Late in a servo's gear train, where the loads are high, this wheel takes 70 N at its teeth in a stall from a hardened 12-tooth pinion: module 0.3, 20° pressure angle, shift +0.4, axis 8.55 mm away. It must pass about 0.45 N·m to the steel pinion it is fixed to, whose stub is 5.03 mm across cut-down teeth and 1.8 mm long. Counting height from the stub's lower end, the output wheel turns beneath at −0.3 mm and a fixed boss of the case stands at 1.85 mm; on the output's side the case stands 7.15 mm from the axis. It runs greased, at up to about 480 rpm, and 3,000 are made yearly.

With 2 × 8.55 / 0.3 − 12 = 45 teeth and a shift of −0.4 to balance the pinion, the wheel is 13.86 mm across, 0.22 mm clear of the case on the output's side.

I use the whole length of the stub, 1.8 mm, as face width. Bending is then about 70 / (1.8 × 0.3 × 0.35) = 370 MPa. Free-cutting brass would yield at that, and soft steel would wear against a hardened pinion, so the wheel is 16MnCr5, hobbed soft and then case-hardened.

Its 5.0 mm bore is round and ground after hardening, which brings back the size that the press needs. The grip of 0.03 mm has to carry 450 / 2.5 = 180 N at the stub's surface; I would prove that joint in a torque test. A plain disc without a hub keeps the wheel between the output wheel and the case.

CAD program (CadQuery, mm):

```python
"""Third wheel."""

import math
import cadquery as cq

STAGES = [
    (0.3, 9, 44, 0.3, 0.018),
    (0.3, 12, 45, 0.4, 0.018),
    (0.3, 12, 45, 0.4, 0.012),
    (0.4, 13, 40, 0.3, 0.008),
]
PRESSURE_ANGLE = 20
WHEELS = [dict(module=m, teeth=large, shift=-shift, backlash=backlash) for m, small, large, shift, backlash in STAGES]
THIRD_FACE = 1.8
LARGE_STUB_D = 5.0


def tip_d(module, teeth, shift, **_):
    return module * (teeth + 2 + 2 * shift)


def toothed(module, teeth, shift, backlash):
    """Outline of an involute gear, with one tooth on +X."""
    alpha = math.radians(PRESSURE_ANGLE)
    pitch_r = module * teeth / 2
    base_r, root_r = pitch_r * math.cos(alpha), pitch_r - module * (1.25 - shift)
    tip_r = tip_d(module, teeth, shift) / 2
    thickness = module * (math.pi / 2 + 2 * shift * math.tan(alpha)) - backlash

    def half_angle(r):
        roll = math.acos(min(base_r / r, 1))
        return thickness / (2 * pitch_r) + math.tan(alpha) - alpha - math.tan(roll) + roll

    def point(r, angle):
        return r * math.cos(angle), r * math.sin(angle)

    radii = [root_r + (tip_r - root_r) * k / 5 for k in range(6)]
    step = math.tau / teeth
    outline = cq.Workplane("XY").moveTo(*point(root_r, -half_angle(root_r)))
    for k in range(teeth):
        middle = k * step
        rising = [point(r, middle - half_angle(r)) for r in radii]
        falling = [point(r, middle + half_angle(r)) for r in reversed(radii)]
        outline = (
            outline.spline(rising[1:], includeCurrent=True)
            .threePointArc(point(tip_r, middle), falling[0])
            .spline(falling[1:], includeCurrent=True)
            .threePointArc(point(root_r, middle + step / 2), point(root_r, middle + step - half_angle(root_r)))
        )
    return outline.close()


teeth = WHEELS[2]
face = THIRD_FACE
bore = LARGE_STUB_D

result = toothed(**teeth).extrude(face).faces(">Z").workplane(origin=(0, 0, face)).hole(bore)
```
